A small 3 V motor needs a pinion on its 2 mm shaft. Distances count from the motor's front face: the shaft ends at 9.5 mm, and from 4 to 6 mm it has a knurl, 2.12 mm over its ribs. The pinion drives a nylon face gear with 24 teeth of module 0.5 at 3:1. That gear's teeth lie 7.85 to 8.75 mm from the motor's face; their tips come within 1.65 mm of the shaft's axis, and the root face is 2.75 mm from it. Motor and pinion go in together through a 6.1 mm hole. It turns at 4,800 rpm, gives about 1.3 mN m at stall, and must hold without glue. A hand press fits 100,000 a year.

A 3:1 step on 24 teeth leaves 8 teeth, on a pitch diameter of 4 mm. With a 2 mm shaft inside, there is little material under them. The teeth are shifted outward by 0.3 module, which leaves 0.53 mm between root and bore, and their tips are kept to 5.2 mm. So they clear the face gear's root by 0.15 mm and pass the 6.1 mm hole.

The knurl would strain that thin ring, so a solid collar takes it. The collar is 2.5 mm long and as wide as the teeth, with a 1.6 mm wall. The bore is 1.99 mm: the ribs bite into the collar, while under the teeth the fit is only 0.5% tight. A chamfer at the collar's end leads the shaft in.

The teeth fill the last 3 mm of the 5.5 mm length and cover the face gear's ring with room at both ends. Moulded acetal runs quietly and wears little against nylon.

The model, in FreeCAD:

```python
"""Motor pinion: z = 0 is the collar's end, 4 mm from the motor's front face, and +z points away from the motor."""

import FreeCAD as App
import Part
from FreeCAD import Vector
from math import acos, cos, degrees, hypot, pi, radians, sin, tan

MODULE, PRESSURE_ANGLE, BACKLASH = 0.5, 20, 0.1
MOTOR_TEETH = 8
SHIFT, SHORT_ADDENDUM = 0.3, 0.6  # profile shift in modules, and the tips' height over the pitch circle in mm
MOTOR_PINION_L = 5.5
ROOT_R = 0.15
PINION_COLLAR_L, PINION_BORE_D = 2.5, 1.99  # the collar, as wide as the teeth, takes the knurl; under them the bore is 0.5% tight


def polar(r, angle):
    return Vector(r * cos(radians(angle)), r * sin(radians(angle)), 0)


pitch, angle = MODULE * MOTOR_TEETH / 2, radians(PRESSURE_ANGLE)
base, root, tip = pitch * cos(angle), pitch - MODULE * (1.25 - SHIFT), pitch + SHORT_ADDENDUM
thickness = MODULE * (pi / 2 + 2 * SHIFT * tan(angle)) - BACKLASH / 2


def half_width(r):
    roll = acos(min(base / r, 1))
    return degrees(thickness / (2 * pitch) + tan(angle) - angle - tan(roll) + roll)


# An involute gear's outline, with a tooth on +x
foot = max(base, root)
flank = (foot, (foot + tip) / 2, tip)
step = 360 / MOTOR_TEETH
edges = []
for i in range(MOTOR_TEETH):
    middle = i * step
    right = [polar(r, middle - half_width(r)) for r in flank]
    left = [polar(r, middle + half_width(r)) for r in flank]
    root_right = polar(root, middle - half_width(foot))
    root_left = polar(root, middle + half_width(foot))
    next_root = polar(root, middle + step - half_width(foot))
    edges += [
        Part.LineSegment(root_right, right[0]).toShape(),
        Part.Arc(*right).toShape(),
        Part.LineSegment(right[2], left[2]).toShape(),
        Part.Arc(left[2], left[1], left[0]).toShape(),
        Part.LineSegment(left[0], root_left).toShape(),
        Part.Arc(root_left, polar(root, middle + step / 2), next_root).toShape(),
    ]
outline = Part.Face(Part.Wire(edges))

# The teeth stand on the collar
teeth = outline.extrude(Vector(0, 0, MOTOR_PINION_L - PINION_COLLAR_L))
teeth.translate(Vector(0, 0, PINION_COLLAR_L))
root_edges = [
    e for e in teeth.Edges
    if e.BoundBox.ZLength > 1 and abs(hypot(e.CenterOfMass.x, e.CenterOfMass.y) - root) < 1e-3
]
teeth = teeth.makeFillet(ROOT_R, root_edges)

collar = Part.makeCylinder(tip, PINION_COLLAR_L)
pinion = collar.fuse(teeth).removeSplitter()

bore = Part.makeCylinder(PINION_BORE_D / 2, MOTOR_PINION_L)
sink_r = PINION_BORE_D / 2 + 0.3
countersink = Part.makeCone(sink_r, 0, sink_r)  # 90 degrees
pinion = pinion.cut(bore).cut(countersink).removeSplitter()

result = pinion
Part.show(result)
```
